A U-shaped foot pedal drives a rocker inside a column through two short pivots, one at each side. That makes 600 a year.

Measure outwards from the rocker's outer face. The rocker's leg, with a 12 mm square hole, lies from 0 to −10 mm. After a 0.5 mm gap comes a fixed bearing bush, 10 mm bore, from −10.5 to −20.5 mm, with the ram's bore close behind it. The pivot goes in from outside, once the rocker is in place.

The pedal's leg is a 14 mm rod that crosses the pivot's axis at +29.5 mm, parallel to two flats of the square. It has a conical dimple, 5.5 mm wide, facing outwards, and must be held without slack yet be removable. Between the two, the pivot turns in a 23 mm slot in a chromed cover.

A 400 N tread at 310 mm is shared by both pivots: 62 N·m each. Feet and cleaning cloths reach the outer end.

Three steps that shrink inwards let the pivot slide in from outside: a 22 mm head, an 11.96 mm square and a 9.92 mm journal. The journal ends 19.5 mm inside the rocker's face, just short of the bush's far end.

The square is the tight place. At 62 N·m its shear stress is 62,000 / (0.208 × 12³) = 172 MPa, so the pivot is 42CrMo4 from quenched and tempered bar. It is turned, the square is milled, and the head is chromed, since it shows. The square and the journal are masked from the plating: the square has only 0.02 mm a side in its hole, and chrome could fill that.

The head runs in the 23 mm slot with 0.5 mm all round. A 14.2 mm cross hole takes the pedal's leg. The head goes on 13 mm past the centre of that hole, to 42.5 mm, which leaves about 6 mm of metal for an M6 thread along the axis. A cone-point set screw there seats in the rod's dimple and takes up the slack.

CAD program (CadQuery, mm):

```python
"""Pivot. Its journal runs in the fixed bush, its square drives the rocker, its head takes a pedal leg."""

import cadquery as cq

ROD_D = 10
PEDAL_Y = 69
PEDAL_HOLE = 14.2
PIVOT_D = 22
PIVOT_END = 82
SQUARE, JOURNAL_L = 12, 9.5
ROCKER_W = 79
ROCKER_GAP = 59
PLAY = 0.04
LEAD, BREAK = 1, 0.5  # chamfers
JOURNAL_FIT = ROD_D - 2 * PLAY
SQUARE_FIT = SQUARE - PLAY
LEG_W = (ROCKER_W - ROCKER_GAP) / 2
PIVOT_L, PEDAL_AT = PIVOT_END - ROCKER_W / 2, PEDAL_Y - ROCKER_W / 2

head = cq.Workplane("XY").circle(PIVOT_D / 2).extrude(PIVOT_L).faces(">Z").edges().chamfer(LEAD)
square = cq.Workplane("XY").rect(SQUARE_FIT, SQUARE_FIT).extrude(-LEG_W)
journal = (
    cq.Workplane("XY")
    .circle(JOURNAL_FIT / 2)
    .extrude(-(LEG_W + JOURNAL_L))
    .faces("<Z")
    .edges()
    .chamfer(BREAK)
)

pedal_hole = (
    cq.Workplane("YZ", origin=(0, 0, PEDAL_AT))
    .circle(PEDAL_HOLE / 2)
    .extrude(PIVOT_D / 2, both=True)
)
top_hole = cq.Workplane("XY", origin=(0, 0, PEDAL_AT)).circle(6 / 2).extrude(PIVOT_L - PEDAL_AT)

result = head.union(square).union(journal).cut(pedal_hole).cut(top_hole)
```
